The frame of a robot pipette carries all its loads into the robot's mount, 16.8 mm behind the nozzle plane. From the nozzle ends, the mount's M3 screws arrive at 92 mm on centre and at 270 mm, 11 mm off centre. A barrel wall reaches 12.5 mm behind the plane; its upper face, at 83 mm, passes on 160 N upward, acting in the nozzle plane, and its M2.5 screws stand at 77.5 mm, 9 mm off centre. A motor block, 28 mm wide, sits from 195.5 to 208 mm with its foot 14.2 mm behind the plane and threads 7 mm off centre; the motor behind it ends at 253 mm, thrusts with 130 N and gives off 7.5 W while moving. A board stands on three screws between 285 and 310 mm. The plastic housing's back is 2 mm thick, its outside 0.3 mm short of the mount, and it is 38 mm wide inside above 157 mm. Two M2.5 screws at 151.5 mm, 7 mm off centre, fix it to the frame; four more pass through the frame at 176 and 318.5 mm, 13 mm off centre, each with a spacer 5 mm across that starts 10.5 mm behind the plane. The frame must stay light.

Load, heat and low mass together point to aluminium. I mill the spine from 6061-T6 flat bar to a plate 5 mm thick, with two pads that stand 2.8 mm off its back, pass through the housing and lie on the mount. The high pad is directly under the motor block, so the heat has a short way out.

The barrel wall sits in a step 3.5 mm deep, and the step's shoulder takes the 160 N; the screws keep the wall from tipping and hold it against the downward push of ejection. The force acts 10.75 mm from the shoulder's middle: 1,720 N mm on a ledge of 24 x 4.3 mm, or 23 MPa, which is low for this alloy.

A bay 70 x 29 mm lowers the motor into the bar and keeps the module thin; 2.6 mm of floor remains. Its corners have a 4.5 mm radius for a stout cutter. The motor block's screws enter from the back, with countersunk heads that stay below the pad. The bar is 24 mm wide at the barrels and 35 mm from 150 mm up.

The model, in CadQuery:

```python
"""Spine."""

import cadquery as cq

PITCH = 9  # pitch 9, for 96-well plates
THICK = 33
HALF, PAD_PROUD = THICK / 2, 0.3  # the spine's pads stand proud of the back, so that the robot clamps metal only
AXIS = HALF + PAD_PROUD
M25 = 2.5
M25_CLEAR = 2.8
SINK_D, SUNK = 5.6, 0.1  # ISO 10642 head, and how far it lies under the face
M3 = 3
BARREL_L = 72
BLOCK_H = 25
SEAL_WALL_T = 11
SHOULDER_X = BARREL_L + SEAL_WALL_T
MOTOR_X = 208
MOTOR_BLOCK_T = 12.5
FOOT_SCREWS = [(MOTOR_X - MOTOR_BLOCK_T / 2, s * 7) for s in (1, -1)]
PAD_Z, SPINE_Z, BASE_Z, BAY_Z = -AXIS, -14, -9, -14.2
SPINE_X, WIDE_X, SPINE_END, NARROW_W, SPINE_W, MILL_R = 73, 150, 323, 24, 35, 4.5
LOW_PAD = (SPINE_X, 130, NARROW_W)
HIGH_PAD = (185, 277, 32)
BAY = (188, 258, 29)  # for the motor and its block
MOUNTS = [(92, 0), (270, 11), (270, -11)]  # M3 for the robot's mount, one low and two high
FIXTURE, FIXTURE_D = [(115, 0), (267, 0)], 5.5
WALL_X = BARREL_L + SEAL_WALL_T / 2
WALL_SCREWS = [(WALL_X, s * PITCH) for s in (1, -1)]
POST_Z = 4.5  # the front ends of the housing's spacers
COVER_SCREWS = [(151.5, s * 7) for s in (1, -1)]
LID_POSTS = [(x, s * 13) for x in (176, 318.5) for s in (1, -1)]  # one screw holds body, spine, spacer and lid
SPACER_D, LID_SPACER_L = 5, 15
SPACER_SEAT, LID_SPACER_Z = SPACER_D + 0.2, POST_Z - LID_SPACER_L
BOARD_X = 300
BOARD_SCREWS = [(-15, -13), (10, -13), (10, 13)]


def field(sizes, z0, z1):
    """A pad, bay or window on the middle line: (from, to, width)."""
    x0, x1, width = sizes
    return cq.Workplane("XY", origin=((x0 + x1) / 2, 0, z0)).rect(x1 - x0, width).extrude(z1 - z0)


# the inside corners of the stepped outline are round
inside_corners = cq.selectors.BoxSelector(
    (WIDE_X - 1, -NARROW_W / 2 - 1, SPINE_Z), (WIDE_X + 1, NARROW_W / 2 + 1, BASE_Z)
)
spine = (
    field((SPINE_X, WIDE_X, NARROW_W), SPINE_Z, BASE_Z)
    .union(field((WIDE_X, SPINE_END, SPINE_W), SPINE_Z, BASE_Z))
    .edges("|Z")
    .edges(inside_corners)
    .fillet(MILL_R)
    .union(field(LOW_PAD, PAD_Z, SPINE_Z))
    .union(field(HIGH_PAD, PAD_Z, SPINE_Z))
    .cut(field(BAY, BAY_Z, BASE_Z).edges("|Z").fillet(MILL_R))
    .cut(field((SPINE_X, SHOULDER_X, NARROW_W), -BLOCK_H / 2, BASE_Z))  # the seal wall's seat
)

top = cq.Workplane("XY", origin=(0, 0, BASE_Z))
spine = (
    spine.copyWorkplane(top)
    .pushPoints(MOUNTS)
    .hole(M3)
    .pushPoints(WALL_SCREWS + COVER_SCREWS + [(BOARD_X + x, y) for x, y in BOARD_SCREWS])
    .hole(M25)
    .pushPoints(LID_POSTS)
    .cboreHole(M25_CLEAR, SPACER_SEAT, BASE_Z - LID_SPACER_Z)
    .pushPoints(FIXTURE)
    .hole(FIXTURE_D)
)

underside = cq.Workplane(cq.Plane(origin=(0, 0, PAD_Z), xDir=(1, 0, 0), normal=(0, 0, -1)))
spine = (
    spine.copyWorkplane(underside)
    .pushPoints(FOOT_SCREWS)
    .cskHole(M25_CLEAR, SINK_D + 2 * SUNK, 90)
)

result = spine
```
